A robot's wrist fork has a cheek on each side, open for its belt drive on one and its cables on the other. Both openings need a cover, preferably the same one.

Datum: the wrist's pivot axis on the cheek's face, x to the rear.

- The cheek has a round nose of radius 66. Its edge is 69.4 mm from the centre line at x 120 and 65.8 at x 205, and it ends with rounded corners at x 229.
- The opening has a nose radius of 55 and reaches x 215. It narrows round the screws.
- M4 threads, 10 deep: x −59.5 on the centre line; x 75, ±56; x 205, ±52.
- A 1 mm gasket lies between.
- Parts inside stand up to 16.3 mm out of the face. The cover may reach 28 mm from it.
- IP67, with coolant and knocks from machine doors.
- 800 a year.

The cheek is symmetrical about its centre line, so one symmetrical cover fits both sides and needs one pattern.

It is a shallow tray 22 mm high with a 5 mm roof. With the gasket its inside is 18 mm from the cheek, 1.7 clear of the highest part; its outside is at 23.

Screws are up to 146 mm apart, and a thin lid would lift between them. The deep walls, about 10 mm thick at the nose, keep the rim straight on the gasket. Where the opening narrows, the wall thickens into solid columns for the screws. Their heads sink 6 mm, so nothing catches on a door.

I cast it in sand, in A356 aged to T6. With 1.2° of draft outside and 2° inside it needs no core. The gasket face is then milled, the holes drilled and the outside painted.

The part in CadQuery (millimetres):

```python
"""Wrist cover: origin on the pivot axis at the gasket face, 1 mm outside the cheek's face; x to the rear, z outward."""

import math
import cadquery as cq

CLEARANCE = 4.5  # M4 screws
HEAD = 7

CHEEK_R = 66
CHEEK_CROWN = (120, 71)
CHEEK_END = (226, 64.5)
COVER_BOLTS = [(-59.5, 0), (75, 56), (75, -56), (205, 52), (205, -52)]
COVER_HEIGHT = 22
COVER_WALL = 5
COVER_SINK = 6
COVER_PARTING = COVER_HEIGHT - COVER_WALL + 0.2
POCKET_R, POCKET_EDGE = 55, [(52, 58), (66, 47), (84, 47), (98, 60), (185, 57), (215, 27)]


def profile(r, angle, points):
    """A face round a nose of radius r, which starts and ends at angle from +x, and on through points."""
    x, y = r * math.cos(math.radians(angle)), r * math.sin(math.radians(angle))
    wire = (
        cq.Workplane("XY")
        .moveTo(x, y)
        .threePointArc((-r, 0), (x, -y))
        .polyline(points, includeCurrent=True)
        .close()
        .val()
    )
    return cq.Face.makeFromWires(wire)


def rounded(face, r, chosen):
    """The face with a radius at the chosen corners."""
    return face.fillet2D(r, [v for v in face.Vertices() if chosen(v.Center())])


def drawn(shape, levels, draft):
    """A cast body with draft: shape(inset) is its outline, levels its (start, widest, end) along z."""
    slope = math.tan(math.radians(draft))
    wires = [
        shape(abs(z - levels[1]) * slope).outerWire().moved(cq.Location((0, 0, z)))
        for z in sorted(set(levels))
    ]
    return cq.Workplane(obj=cq.Solid.makeLoft(wires, True))


def cheek_outline(by=0):
    (cx, cz), (ex, ez) = CHEEK_CROWN, CHEEK_END
    lean = math.degrees(math.acos(CHEEK_R / math.hypot(cx, cz)) + math.atan2(cz, cx))
    face = profile(
        CHEEK_R - by,
        lean,
        [(cx, by - cz), (ex - by, by - ez), (ex + 3 - by, 0), (ex - by, ez - by), (cx, cz - by)],
    )
    face = rounded(face, 1200, lambda c: abs(c.x - cx) < 1)
    return rounded(face, 22 - by, lambda c: c.x > ex - by - 1 and abs(c.y) > 1)


def cheek_pocket(by=0):
    """The opening under a cover; it dips round the screws."""
    upper = [(x - by * (x > 200), z - by) for x, z in POCKET_EDGE]
    face = profile(POCKET_R - by, 93, [(x, -z) for x, z in upper] + upper[::-1])
    return rounded(face, 10, lambda c: c.x > 10)


pocket = (
    drawn(lambda i: cheek_pocket(i - 0.5), (-3, -3, COVER_HEIGHT - COVER_WALL), draft=2)
    .faces(">Z")
    .edges()
    .fillet(2)
)

cover_casting = (
    drawn(cheek_outline, (-2, COVER_PARTING, COVER_HEIGHT), draft=1.2)
    .faces(">Z")
    .edges()
    .fillet(4.5)
    .cut(pocket)
)

# gasket face
gasket_cut = cq.Workplane("XY", origin=(82, 0, -3)).box(320, 160, 3, centered=(True, True, False))
cover = cover_casting.cut(gasket_cut)

# screw holes and seats
screw_holes = (
    cq.Workplane("XY")
    .pushPoints(COVER_BOLTS)
    .circle(CLEARANCE / 2)
    .extrude(COVER_HEIGHT + 1)
)
screw_seats = (
    cq.Workplane("XY", origin=(0, 0, COVER_HEIGHT - COVER_SINK))
    .pushPoints(COVER_BOLTS)
    .circle((HEAD + 0.5) / 2)
    .extrude(COVER_SINK + 1)
)

result = cover.cut(screw_holes).cut(screw_seats)
```
